- Lower half of a clamp for two cables entering a motor. It also leads their cores through a window in the metal cover.
- Datum: pad surface y = 0, hood's front edge z = 0, x across.
- Window: 17 mm wide, z = 13.5 to 25.5, corner radius 3.5, through 7 to 8 mm of aluminium with a sharp lower edge.
- Cables: 7 mm jackets at x = ±4, y = 6, ending at z = 15.3. One carries 220 V, the other encoder signals; their cores must stay apart. Mains cores are 1.9 mm thick, the thinnest signal cores 1 mm.
- Upper clamp ribs, in the hood: z = 8.8 and 12.1, each pressing 0.6 mm into the jackets. The hood's screws supply the force.
- Hood's inside: roof 10.8 mm above the pad as far as z = 22.3, then sloping to 7.9 mm at the rear wall, z = 25.9.
- Rubber seal: fills the space up to z = 7.7. Its gasket, 1.3 mm thick when fitted, lies on the pad and leaves an opening 17.6 mm wide from there to z = 25.8.
- Encoder parts begin 18.5 mm below the pad.
- Up to 100 °C, flame-retardant. 20,000 a year.

The part clamps, guides and insulates next to mains cores, so it is moulded in flame-retardant PA6-GF30, parted at the face that lies on the pad.

Two ribs, 1.5 mm thick, stand opposite the hood's. Their seats press 0.6 mm into each jacket from below, so a jacket is squeezed from 7 to 5.8 mm. Pull-out force is to be tested.

A skirt with 0.05 mm of play keys the part in the window, so these ribs' share of a pull on the cables goes straight into the cover. It reaches 8.5 mm down, past the metal's edge, and its wall, 1.3 mm at the pad and 1.0 mm at the lower edge, with a rounded inner rim guards the cores.

A divider, 1.5 mm thick at the pad and 1.0 mm at its lower edge, splits the passage. It runs from 10.3 mm above the pad to 15.5 mm below, and stays 3 mm short of the encoder parts.

Under the hood, the divider follows the roof and the rear wall. If it were 8 mm high and ended at z = 24.8, 10.8 − 8 = 2.8 mm would stay open above it, enough for a 1.9 mm mains core, and 1.1 mm behind it, enough for a 1 mm signal core. So it rises to 10.3 mm above the pad as far as z = 22, then slopes to 7.9 mm at z = 25.2 and ends there. That leaves less than 0.8 mm to the hood's roof and rear wall, too little for any core. In front, it starts 0.5 mm behind the jackets' ends; to cross there, a core would have to double back past them.

The part in CadQuery (millimetres):

```python
"""Cable stop. The lower jaws of the cable clamp. Its skirt keys it in the cover's window and guards that edge; a divider parts the mains cores from the encoder's.
Here y = 0 is the hood's base, which lies 1.3 above the pad; the pad is at y = -1.3."""

import math

import cadquery as cq

DRAFT = 1
HOOD_L = 28
GASKET_FITTED = 1.3
GRIP_END = 7.7
WINDOW_W, WINDOW_FROM, WINDOW_TO, WINDOW_R = 17, 13.5, 25.5, 3.5
CABLE_D, CABLE_X, CABLE_Y = 7, 4, 4.7
JAW_Z, JAW_T, JAW_BITE = (8.8, 12.1), 1.5, 0.6  # two pairs of jaws, on hood and cable stop, squeeze each jacket from 7 to 5.8
JACKET_END = 15.3
STOP_BASE, STOP_WALL, STOP_SKIRT, DIVIDER = 1.8, 1.3, 8.5, (-15.5, 10.3)        # from the pad
HEEL_FROM, HEEL_TO, HEEL_H = 22, 25.3, 7.8      # the divider's top slopes down here, along the hood's inside, to this height from the pad


def window_plan(grow=0):
    return (
        cq.Sketch()
        .push([(0, (WINDOW_FROM + WINDOW_TO) / 2)])
        .rect(WINDOW_W + 2 * grow, WINDOW_TO - WINDOW_FROM + 2 * grow)
        .reset()
        .vertices()
        .fillet(WINDOW_R + grow)
    )


HOOD_BASE = cq.Plane(origin=(0, 0, 0), xDir=(-1, 0, 0), normal=(0, 1, 0))


def cable_places():
    return [(side * CABLE_X, CABLE_Y) for side in (1, -1)]


def jaws(width, way, height):
    """Ribs that stand on the cables' middle plane, above it (way 1) or below, each with two shallow seats."""
    flare = 2 * height * math.tan(math.radians(DRAFT))
    # drawn at the ribs' wide root, and narrowing to the middle plane
    ribs = (
        cq.Workplane(HOOD_BASE)
        .workplane(offset=CABLE_Y + way * height)
        .pushPoints([(0, z) for z in JAW_Z])
        .rect(width + flare, JAW_T + flare)
        .extrude(-way * height, taper=DRAFT)
    )
    cables = (
        cq.Workplane("XY")
        .pushPoints([(x, y - way * JAW_BITE) for x, y in cable_places()])
        .circle(CABLE_D / 2)
        .extrude(HOOD_L)
    )
    return ribs.cut(cables)


# the pad's plane, facing up to the hood and down into the window
pad = cq.Plane(origin=(0, -GASKET_FITTED, 0), xDir=(-1, 0, 0), normal=(0, 1, 0))
under = cq.Plane(origin=(0, -GASKET_FITTED, 0), xDir=(1, 0, 0), normal=(0, -1, 0))
front, (low, high) = GRIP_END + 0.15, DIVIDER
lower_jaws, skirt, chute = jaws(WINDOW_W - 0.4, -1, CABLE_Y), window_plan(-0.05), window_plan(-0.05 - STOP_WALL)

back = WINDOW_TO + 0.05 - 0.1
base = (
    cq.Sketch()
    .push([(0, (front + back) / 2)])
    .rect(WINDOW_W - 0.1, back - front)
    .reset()
    .vertices(">Y")
    .fillet(WINDOW_R - 0.05)
)
stop = cq.Workplane(pad).placeSketch(base).extrude(STOP_BASE, taper=DRAFT)
stop = stop.union(cq.Workplane(under).placeSketch(skirt).extrude(STOP_SKIRT, taper=DRAFT))

for plane, depth, rim in ((pad, STOP_BASE, ">Y"), (under, STOP_SKIRT, "<Y")):
    stop = stop.cut(cq.Workplane(plane).placeSketch(chute).extrude(depth, taper=-DRAFT))
    stop = stop.newObject(stop.faces(rim).val().innerWires()[0].Edges()).fillet(0.6)

stop = stop.union(lower_jaws)

for plane, start, end, depth in (
    (under, WINDOW_FROM + 0.6, WINDOW_TO - 0.6, -low),
    (pad, WINDOW_FROM + 0.6, WINDOW_TO - 0.6, STOP_BASE - 0.7),
    (pad, JACKET_END + 0.5, HEEL_TO, high),
):
    stop = stop.union(
        cq.Workplane(plane)
        .center(0, (start + end) / 2)
        .rect(STOP_WALL + 0.2, end - start)
        .extrude(depth, taper=DRAFT)
    )

# the divider's heel, cut to the slope of the hood's
heel = (
    cq.Workplane("ZY", origin=(0, -GASKET_FITTED, 0))
    .polyline([(HEEL_FROM, high), (HEEL_TO, HEEL_H), (HEEL_TO, high + 1), (HEEL_FROM, high + 1)])
    .close()
    .extrude(STOP_WALL, both=True)
)
result = stop.cut(heel)
```
